Service staff reach everything in a robot's cabinet through its back wall, which must come off quickly. It also lets in cooling air.

Datum: middle of the opening's lower edge, seen from behind.

- Opening: 1330 x 485 mm. The lower edge has a slot, 1.7 mm wide and 7 mm deep.
- Four blocks take M5 screws 475 mm up, at 215 and 640 mm to each side.
- A safety switch's magnet, 88 mm long, goes inside on two M4 screws 60 mm apart, centred 8 mm left and 465 mm up.
- The fan blows out through the deck 175 mm to the right; its grille has 4750 mm² open. Air should sweep the electronics on the left.
- No finger may pass the wall.
- An earth stud is welded on 640 mm left, 30 mm up.
- 1000 a year; wiped with cleaning agents.

Taking the wall off quickly means few screws and no lifting into place by eye. The sheet stands in the lower slot, which carries its weight, and four screws near the top hold it. It is 1328 x 491 mm, with 7 mm in the slot, and with 1 mm free at the top and at each side so that it tilts out. The 6.6 mm holes give the M5 screws 0.8 mm of play each way to find their blocks.

The sheet fills the slot's whole depth, so that it stands on the slot's floor with its holes level with the blocks. With only 6.2 mm in the slot it would drop 0.8 mm to stand there; that would use up all the screws' play, and they might not start until someone lifted it.

Stainless 304, 1.5 mm thick, fits the slot and needs no paint. The part is all outline and holes, so it is only laser cut.

Twenty upright slots, 5 x 105 mm, let air in 450 mm left of the middle, and it crosses the cabinet to the fan. They open about 10,400 mm², twice the outlet grille, so they do not throttle it, and 5 mm is too narrow for a finger.

The part in build123d (millimetres):

```python
"""Rear panel. Stands in the sill's slot and comes off with four screws, which opens the whole cabinet and trips the guard switch; it lets the fan's air in.
Seen from behind, x points right and y up, z out of the cabinet. y starts at the shop floor: the opening's lower edge is at y = 135."""

from dataclasses import dataclass
from build123d import *

PITCH = {3: 0.5, 4: 0.7, 5: 0.8, 6: 1, 8: 1.25, 10: 1.5, 12: 1.75, 16: 2}
CLEARANCE = {3: 3.4, 4: 4.5, 5: 5.5, 6: 6.6, 8: 9, 10: 11}
COUNTERBORE = {4: 8, 5: 9.5, 6: 11, 8: 14, 10: 17}
CABINET, CABINET_X, DECK = (1410, 300), -98, 660
BAR = 40
PANEL = 1.5
SLOT = (1.7, 7)
BASE_LEVEL = 75
BASE_PLATE = 20
FLOOR = BASE_LEVEL + BASE_PLATE
BAY = (CABINET[0] - 2 * BAR, CABINET[1] - 2 * BAR, DECK - BAR - FLOOR)
SERVICE_GAP, PANEL_BLOCK, BLOCK_STATIONS, INLET_SLOTS, INLET_SLOT, INLET_AT = 1, (20, 25), (-640, -215, 215, 640), 20, (105, 5), (-450, 300)
GUARD_X = -90
GUARD_SCREWS = 60
GUARD_LEVEL = 600
DOWN = (Align.CENTER, Align.CENTER, Align.MAX)


@dataclass
class Holes:
    """Like holes; each place lies on the face, with z out of the metal. A tapped hole's depth is its thread's."""
    places: list
    d: float
    depth: float
    kind: str = "drill"  # or "tap", "ream"
    through: bool = False
    counterbore: tuple = None
    countersink: float = 0
    fine: float = 0

    pitch = property(lambda h: h.fine or PITCH[h.d])
    drill_depth = property(lambda h: h.depth + (0 if h.through or h.kind == "drill" else 2.5 * h.pitch if h.kind == "tap" else 0.6))
    drill_d = property(lambda h: h.d - (h.pitch if h.kind == "tap" else 0.1 if h.kind == "ream" else 0))


def clear(places, d, depth, sunk=0, **more):
    return Holes(places, CLEARANCE[d], depth, through=True, counterbore=(COUNTERBORE[d], sunk) if sunk else None, **more)


def drill(sets):
    """Cuts the holes into the part that is being built."""
    for h in sets:
        with Locations(*h.places):
            Cylinder(h.d / 2, h.depth, align=DOWN, mode=Mode.SUBTRACT)
            if h.drill_depth > h.depth:
                Cylinder(h.drill_d / 2, h.drill_depth, align=DOWN, mode=Mode.SUBTRACT)
            if h.counterbore:
                Cylinder(h.counterbore[0] / 2, h.counterbore[1], align=DOWN, mode=Mode.SUBTRACT)
            if h.countersink:
                Cone(h.d / 4, h.countersink / 2, h.countersink / 2 - h.d / 4, align=DOWN, mode=Mode.SUBTRACT)


def corners_of(dx, dy, z=0, x=0, y=0, turn=Location()):
    return [Pos(x + i * dx / 2, y + k * dy / 2, z) * turn for i in ((-1, 1) if dx else (0,)) for k in ((-1, 1) if dy else (0,))]


def rear_panel_holes():
    return [clear([Pos(x, DECK - BAR - PANEL_BLOCK[0] / 2, PANEL) for x in BLOCK_STATIONS], 6, PANEL),
            clear(corners_of(GUARD_SCREWS, 0, PANEL, CABINET_X - GUARD_X, GUARD_LEVEL), 4, PANEL)]


with BuildPart() as panel:
    with BuildSketch():
        with Locations((0, FLOOR + BAR - SLOT[1])):  # it stands on the slot's floor, which sets the height of its holes
            RectangleRounded(BAY[0] - 2 * SERVICE_GAP, BAY[2] - BAR + SLOT[1] - SERVICE_GAP, 3, align=(Align.CENTER, Align.MIN))
        with Locations(INLET_AT):
            with GridLocations(10, 0, INLET_SLOTS, 1):
                SlotOverall(*INLET_SLOT, 90, mode=Mode.SUBTRACT)
    extrude(amount=PANEL)
    drill(rear_panel_holes())

result = panel.part
```
